- Inside a wine press drum, steel vanes lead the pressed skins toward the hatch. A coated-fabric membrane, 1.2 mm thick, is pressed over them at up to 1.5 bar. This part covers a vane's edge so that the fabric isn't cut.
- Vane: 6 mm plate, standing at 45° to the drum's axis. Datum: the drum's axis and the vane's middle.
- The vane's edge runs level, 920 mm from the axis at the middle, between corners 149 mm to each side. From there it falls at 13.7° toward the shell. The corners are rounded to 190 mm.
- Shell: 1,000 mm inside radius. The covered edge must run out on it, 350 mm to each side of the middle, without a step.
- Skins slide along it as the drum turns.
- Food contact, fruit acid, sulphite, hot caustic wash.
- 80 a year.

Fabric pressed at 1.5 bar over the bare edge of a 6 mm plate would bear on two sharp corners. A round rod of 20 mm gives it a radius of 10 mm instead, and stands 7 mm proud of the plate on each side.

The rod is bent from stainless 304, welded along the vane and passivated. Two bends of 13.7° are enough. Their centreline radius is 200 mm, so the rod's side toward the shell fits the plate's 190 mm corners, and the fabric finds no kink.

The middle lies 910 mm from the drum's axis, which puts the crest 100 mm above the shell. Each ramp drops 48.6 mm over 200 mm. At its ends the rod's centreline is 990 mm from the axis, so its side just touches the shell. Cut square there, its other side would stand 19 mm above the shell: a sharp step under the fabric, too high for the weld to blend in.

So each end is ground to a slope over its last 50 mm, before the rod is welded in. The side toward the shell runs on straight, and the crest comes down to a tip 6 mm thick. The slope is round, not flat: its radius shrinks from 10 mm to 3 mm, and the fabric finds no edge along it. Where the slope starts, the crest turns down by a further 15°. The program draws that ridge sharp; it is polished round with the slope. The tip is as wide as the vane's plate, so the plate stays covered. Its top is 6 mm above the shell, low enough for the weld to blend in.

The part in FreeCAD (millimetres):

```python
"""Vane rod. The round edge that the membrane lies on. Its ends slope down to the shell, where the weld blends them in."""

import FreeCAD as App
import Part
from FreeCAD import Vector
from math import acos, sin, sqrt, tan

DRUM_R = 1000  # inside
VANE_HALF = 350
VANE_H = 100
VANE_RAMP = 200
VANE_ROD_D, VANE_BEND_R = 20, 200
VANE_SLOPE, VANE_TIP_D = 50, 6  # the ground ends


def rounded_edges(points):
    """Lines through (u, v) or (u, v, corner radius)."""
    corners, runs = [Vector(p[0], 0, p[1]) for p in points], []
    for k, (point, here) in enumerate(zip(points, corners)):
        if len(point) < 3:
            runs.append([here])
            continue
        back, on = (corners[k - 1] - here).normalize(), (corners[k + 1] - here).normalize()
        half, r = acos(back.dot(on)) / 2, point[2]
        runs.append([here + back * (r / tan(half)), here + (back + on).normalize() * (r / sin(half) - r), here + on * (r / tan(half))])
    edges = []
    for run, following in zip(runs, runs[1:]):
        if len(run) == 3:
            edges.append(Part.Arc(*run).toShape())
        edges.append(Part.makeLine(run[-1], following[0]))
    return edges


def symmetric(half):
    """Corner points followed by their mirror images about u = 0."""
    return half + [(-p[0], *p[1:]) for p in reversed(half)]


def bent_rod(points, d):
    """A rod through these points."""
    edges = rounded_edges(points)
    first = edges[0]
    start, direction = first.valueAt(first.FirstParameter), first.tangentAt(first.FirstParameter)
    profile = Part.Wire([Part.makeCircle(d / 2, start, direction)])
    return Part.Wire(edges).makePipeShell([profile], True, False)


def sloped_end(root, end):
    """The rod's last piece: its side toward the shell runs on straight, and its crest comes down to a thin tip."""
    root, end = (Vector(p[0], 0, p[1]) for p in (root, end))
    way = (end - root).normalize()
    to_shell = (Vector(0, 0, 1) - way * way.z).normalize()
    tip = end + to_shell * ((VANE_ROD_D - VANE_TIP_D) / 2)
    return Part.makeLoft([Part.Wire([Part.makeCircle(d / 2, at, way)]) for d, at in ((VANE_ROD_D, root), (VANE_TIP_D, tip))], True, True)


VANE_ROD_END = sqrt((DRUM_R - VANE_ROD_D / 2) ** 2 - VANE_HALF ** 2 / 2)
VANE_ROD_LEVEL = DRUM_R - VANE_H + VANE_ROD_D / 2
VANE_ENDS = symmetric([(-VANE_HALF, VANE_ROD_END)])
SLOPE_ROOT = (VANE_SLOPE - VANE_HALF, VANE_ROD_END - (VANE_ROD_END - VANE_ROD_LEVEL) * VANE_SLOPE / VANE_RAMP)
VANE_LINE = symmetric([SLOPE_ROOT, (VANE_RAMP - VANE_HALF, VANE_ROD_LEVEL, VANE_BEND_R)])  # between the slopes

result = bent_rod(VANE_LINE, VANE_ROD_D).fuse([sloped_end(root, end) for root, end in zip(VANE_LINE[::3], VANE_ENDS)])
Part.show(result)
```
